A robot's head nods on one drive and turns on a second. This bracket joins the two outputs, reaching from the side of the nod drive to a place above it.

Origin on the nod axis, which runs along x, straight below the turn axis; z up.

1. Nod side: a spacer ends at x = 31. It has an 18 mm pilot, six M3 screw holes on a 26 mm circle, and a 3 mm dowel below the axis at radius 13.
2. Turn side: the second drive's output faces down at z = 42. It has the same pilot and circle, with M3 threads and a 3 mm dowel at x = -13.
3. The nod drive and its ring fill a radius of 30.2 mm about the nod axis, up to x = 21.5. Cables cross the space above them and rise through the turn drive's hollow output.
4. The head's frame turns with the second drive, ±115°. It starts at z = 42.5, and one leg hangs from it to z = 18, with its inner face 41.8 mm from the turn axis.

Either drive can stall at 33 N m. The nod is ±36°. It sits inside a helmet, dry, so every gram and millimetre counts. One a robot, 3,000 a year.

Two faces at right angles, one beside the nod drive and one above it, make an L. I die cast it in A380 with the die opening along x, so the upright ear, the flange and the braces between them all form without a slide.

The ear is 5 mm thick, from x = 31 to 36, and 36 mm wide, just enough for the screw circle. Its screws are countersunk, so nothing stands out sideways. The outer corners reach 40.5 mm from the turn axis, and the head's leg passes them with 1.3 mm to spare. The flange is 4 mm thick at its free end and thickens toward the ear with the draft. Its underside at z = 38 leaves more than 7 mm over the drive's ring, for cap screw heads and cables.

The flange is held on one side only, so a stall would twist the corner. Two gussets under its edges stiffen it. They start at z = 23 on the ear, run in to x = 7, and leave the middle open for the cables. Only the two seats are milled; the pilots and dowel holes place both drives.

CAD program (CadQuery, mm):

```python
"""Neck yoke."""

import math
import cadquery as cq

HEAD_YAW_Z = 42  # from the head pitch axis: the yaw output's face
EAR_OFFSET = 31  # from a small module's axis to the ear that passes beside it

# the small joint module
STAND = 4.5  # the output face stands so far before the mounting face
HUB_CIRCLE = 26  # screws of the output
PILOT = 18
HUB_R = 18  # radius of a link's flange on it
DOWEL_D = 3

PRESS = 0.02
GAP = 0.5  # between a frame's ring and the link that turns in front of it
STOCK = 0.5
CAST_DRAFT, TALL_DRAFT = 2, 0.6
CLEARANCE = 3.4
HEAD_D = 6.72  # ISO 10642
NECK_GUSSET = (15, 22, 6)  # under the yoke's flange: its inner face, its foot at the ear's outer face, its tip within the flange
HUB_T = 5


def slope(degrees):
    return math.tan(math.radians(degrees))


def standing_flange(depth):
    """A round flange that stands on a plate, depth from the plate's outer face to its axis."""
    r, lean = HUB_R, slope(TALL_DRAFT) * (depth + HUB_R)
    under = HEAD_YAW_Z - (STAND - GAP)
    profile = (
        cq.Workplane("XY", origin=(0, 0, under - 5))
        .polyline([(depth, -r - lean), (depth, r + lean), (-r, r), (-r, -r)])
        .close()
        .extrude(HEAD_YAW_Z - under + 5)
        .edges("|Z and <X")
        .fillet(r - 0.5)
    )
    across = (
        cq.Workplane("XZ")
        .polyline([(depth, under - lean), (depth, HEAD_YAW_Z), (-r, HEAD_YAW_Z), (-r, under)])
        .close()
        .extrude(60, both=True)
    )
    return profile.intersect(across)


def neck_yoke():
    """An ear on the pitch output's spacer; its flange reaches over the pitch module and carries the yaw output. Two gussets brace the corner."""
    r, top, (near, foot, tip) = HUB_R, HEAD_YAW_Z - (STAND - GAP), NECK_GUSSET
    outer = EAR_OFFSET + HUB_T
    inward = cq.Plane(origin=(outer, 0, 0), xDir=(0, -1, 0), normal=(-1, 0, 0))

    ear = (
        cq.Workplane(inward)
        .moveTo(-r - 0.2, top + 1)
        .lineTo(r + 0.2, top + 1)
        .lineTo(r + 0.2, -0.2)
        .tangentArcPoint((0.2, -r - 0.2), relative=False)
        .lineTo(-0.2, -r - 0.2)
        .tangentArcPoint((-r - 0.2, -0.2), relative=False)
        .close()
        .extrude(HUB_T + STOCK, taper=CAST_DRAFT)
    )

    flank = (
        cq.Workplane("XZ")
        .polyline([(outer, foot), (EAR_OFFSET - 1, foot + 1), (tip, top + 0.5), (outer, top + 0.5)])
        .close()
        .extrude(40, both=True)
    )
    body = ear.union(standing_flange(outer))
    for s in (1, -1):
        gusset = (
            cq.Workplane(inward)
            .center(s * (near + r - 0.3) / 2, HEAD_YAW_Z / 2)
            .rect(r - 0.3 - near, HEAD_YAW_Z)
            .extrude(outer, taper=TALL_DRAFT)
        )
        body = body.union(gusset.intersect(flank))

    # the milled face on the pitch output's spacer
    body = body.cut(cq.Workplane("YZ", origin=(EAR_OFFSET - 3, 0, 0)).circle(44 / 2).extrude(3))

    # pilot bore, dowel hole and countersunk screws of the pitch output
    body = (
        body.faces(">X")
        .workplane(origin=(0, 0, 0))
        .hole(PILOT)
        .pushPoints([(0, -HUB_CIRCLE / 2)])
        .hole(DOWEL_D + PRESS)
        .polarArray(HUB_CIRCLE / 2, 0, 360, 6)
        .cskHole(CLEARANCE, HEAD_D, 90)
    )

    # pilot bore, dowel hole and plain screw holes of the yaw output
    return (
        body.faces(">Z")
        .workplane(origin=(0, 0, 0))
        .hole(PILOT)
        .pushPoints([(-HUB_CIRCLE / 2, 0)])
        .hole(DOWEL_D + PRESS)
        .polarArray(HUB_CIRCLE / 2, 30, 360, 6)
        .hole(CLEARANCE)
    )


result = neck_yoke()
```
